A camera head turns endlessly on a hollow standing shaft. A soft hose with the leads comes up the shaft's centre from a slip ring, and the head has to take the hose round with it through this part.

- Hose: polyurethane, 10 mm outside, 7.5 mm bore, upright on the pan axis. It wanders a little and must not be held stiffly.
- It has to go in and out without tools.
- Mounting: a flat post top with two M3 threads, 50 mm from the axis and 5 mm either side of the centre line.
- The shaft's end lies 2 mm below the level of that post top.
- Slip ring drag: under 0.05 N m.
- Inside a sealed head; 150 a year.

With 2 mm between post level and shaft end, nothing may hang down, so the stay is a flat strip: 1.5 mm stainless 304, laser cut and deburred, with no bend. It is 19 mm wide and 65 mm long.

One end has two 3.4 mm holes for the post. The other is a fork. Its round seat is 9.6 mm across, 0.4 less than the hose, so it grips by squeezing. The soft hose itself gives way when slip ring and head are not quite in line.

The fork's mouth is 6 mm wide, too narrow for the hose to slip out sideways. The hose is pushed up into the seat from below by hand, and pulls out the same way. A prong of 4.7 mm is left on each side. Whether the squeeze alone carries 0.05 N m, about 10 N at the hose's skin, is to be tested.

The part in CadQuery (millimetres):

```python
"""Tube stay. Its fork grips the soft wire tube, which takes the slip ring's rotor round with the head and gives to any offset."""

import cadquery as cq

SKIN_T = 1.5
WIRE_TUBE_D = 10
READER_STAY = [(x, 50) for x in (-5, 5)]
CLEAR = {3: 3.4, 4: 4.5, 5: 5.5, 6: 6.6, 8: 9}

outline = (
    cq.Workplane("XY")
    .center(0, READER_STAY[0][1] / 2 - 2)
    .rect(19, READER_STAY[0][1] + 15)
    .extrude(SKIN_T)
    .edges("|Z")
    .fillet(4)
)
fork = (
    cq.Workplane("XY")
    .circle(WIRE_TUBE_D / 2 - 0.2)
    .extrude(SKIN_T)
    .union(cq.Workplane("XY").center(0, -10).rect(WIRE_TUBE_D - 4, 20).extrude(SKIN_T))
)
holes = cq.Workplane("XY").pushPoints(READER_STAY).circle(CLEAR[3] / 2).extrude(SKIN_T)

stay = outline.cut(fork).cut(holes)

result = stay
```
